In the middle of each hamper side, two half panels fold together, outer face to outer face. We need the upright member that joins them: two a hamper, 100,000 a year.

It carries four hinge sleeves, two at the top and two at the foot, on opposite sides. Each sleeve is 25 mm long and 6.7 mm outside, and is resistance welded along the member with 0.2 mm of setdown. Taking the halves' mid-height as datum, their rails are centred 276 mm above and below, and the sleeves' outer ends are 5 mm short of that.

On their facing sides, the grids stand 4.3 mm out from the plane of each half's hinge line. They must not touch when folded, with 80 microns of coat on every wire. Each sleeve may see 20 N sideways. Damp surroundings.

The member's thickness sets how far apart the folded halves lie, and that settles its gauge. Two grids need 8.6 mm. With 4 mm wire, each sleeve's axis is 3.35 + 2 - 0.2 = 5.15 mm from the centre, so the halves lie 10.3 mm apart and 1.7 mm is left before coating. With 2.5 mm wire they would lie 8.8 mm apart, and the coats would use up nearly all of the 0.2 mm that remains.

Nothing asks for a bend, so it is a plain straight wire, straightened from the coil and cut to length. At 542 mm it ends flush with the outer ends of the sleeves and stays clear of the rails.

Low-carbon C10C wire suits the resistance welds, and the wire's round crown concentrates the current along each sleeve. It is powder coated with its sleeves still open.

CAD program (CadQuery, mm):

```python
"""Post. It carries the four sleeves in which the two halves of a side turn."""

import cadquery as cq

FRAME_D = 4
SLEEVE_INSET = 5  # from a side rail, whose bends keep the half from rising or dropping
SIDE_H = 552
POST_L = SIDE_H - 2 * SLEEVE_INSET

result = cq.Workplane("XY").circle(FRAME_D / 2).extrude(POST_L / 2, both=True)
```
